- What it does: joins two swinging arms and holds the cable connector between them, at the back of an inspection probe.
- Datum: the arms' hinge axis; y rearward, z up, x = 0 midway between the arms.
- Arms: inner faces at x = ±20, each reaching from y = −11 to 59 and from z = −22 to 14.5. Three M3 screws per arm, at (y, z) = (26, 4), (26, −16) and (44, −16).
- Connector: a spigot 10 mm long with an M24×1.5 thread, axis at z = −4. Its shoulder seats at y = 57.
- A contact insert 17 mm across, on its cable, is pushed into the connector from the hinge side after assembly.
- Cover plate on top at z = 10: four M3 screws at x = ±13, y = 30 and 47.
- Load: the hinge slips at 1.5 N m; hauling forces go elsewhere.
- Wet and gritty. 60 a year.

The arms need something stiff between them, and the connector needs a deep thread. A solid milled block gives both: 40 mm wide, 38 mm long and 32 mm high, from y = 19 to 57. Aluminium 6061-T6, anodised, suits the wet.

The connector's bore goes right through at 22.5 mm, so the 17 mm insert passes from the hinge side with its cable. The rear 13 mm are threaded M24×1.5, enough for the connector's 10 mm. The front mouth has a 1.5 mm chamfer, because the cable bends over it.

Above the bore 2.75 mm of metal remains, and 2 mm above the thread. The cover's screws therefore stand at x = ±13, beside the bore, in blind M3 threads 6 mm deep.

The side threads are 7 mm deep. They stand above and below the bore's axis, where the bore curves away from them. At 1.5 N m, screws 18 mm apart share less than 100 N.

The part in build123d (millimetres):

```python
"""Tether block."""

import math
from build123d import *

HINGE_PIVOT = (6, 6, 8, 12, 13, 3)
ARM_IN = 20
ARM_BOTTOM = -22
BLOCK_FRONT = 19
BLOCK_REAR = 57
BLOCK_TOP = 10
CONNECTOR_Z, HINGE_THREAD, SHOULDER_D, SHOULDER_L = -4, HINGE_PIVOT[0], *HINGE_PIVOT[2:4]
ARM_HOLES = [(26, 4), (26, -16), (44, -16)]
TOP_PLATE_SCREWS = [(x, y) for x in (13, -13) for y in (30, 47)]
SHELL_THREAD = 24
PITCH = {1.6: 0.35, 2: 0.4, 2.5: 0.45, 3: 0.5, 4: 0.7, 5: 0.8, 6: 1}
DOWN = (Align.CENTER, Align.CENTER, Align.MAX)
CUT = Mode.SUBTRACT
TO_X = Rot(0, 90, 0)
TO_MINUS_X = Rot(0, -90, 0)
TO_Y = Rot(-90, 0, 0)
BOTH_X = (TO_X, TO_MINUS_X)


def at(points, z=0):
    return [Pos(x, y, z) for x, y in points]


def outline(points, plane=Plane.XY, radius=0):
    """A sketch through corners, all rounded by radius."""
    turning = sum(a[0] * b[1] - b[0] * a[1] for a, b in zip(points, [*points[1:], points[0]]))
    with BuildSketch(plane) as sketch:
        Polygon(*(points if turning > 0 else points[::-1]), align=None)
        if radius:
            fillet(sketch.vertices(), radius)
    return sketch.sketch


def pad(x0, x1, y0, y1, z=0, radius=0):
    return outline([(x0, y0), (x1, y0), (x1, y1), (x0, y1)], Plane.XY.offset(z), radius)


def drilled(places, d, depth, point=False):
    """Holes that go down the -Z of each place."""
    with Locations(*places):
        Cylinder(d / 2, depth, align=DOWN, mode=CUT)
        if point:
            with Locations((0, 0, -depth)):
                Cone(0, d / 2, d / 2 * math.tan(math.radians(20)), align=DOWN, mode=CUT)


def tapped(places, size, depth):
    """Blind threads, over a core hole 2.5 pitches deeper."""
    drilled(places, size, depth)
    drilled(places, size - PITCH[size], depth + 2.5 * PITCH[size], point=True)


mouth = [Pos(0, BLOCK_REAR, CONNECTOR_Z) * TO_Y]
with BuildPart() as block:
    extrude(pad(-ARM_IN, ARM_IN, BLOCK_FRONT, BLOCK_REAR, ARM_BOTTOM), BLOCK_TOP - ARM_BOTTOM)
    drilled(mouth, SHELL_THREAD - 1.5, BLOCK_REAR)
    drilled(mouth, SHELL_THREAD, 13)
    chamfer(block.faces().sort_by(Axis.Y)[0].inner_wires()[0].edges(), 1.5)
    tapped([Pos(0, y, z) * way * Pos(0, 0, ARM_IN) for way in BOTH_X for y, z in ARM_HOLES], 3, 7)
    tapped(at(TOP_PLATE_SCREWS, BLOCK_TOP), 3, 6)

result = block.part
```
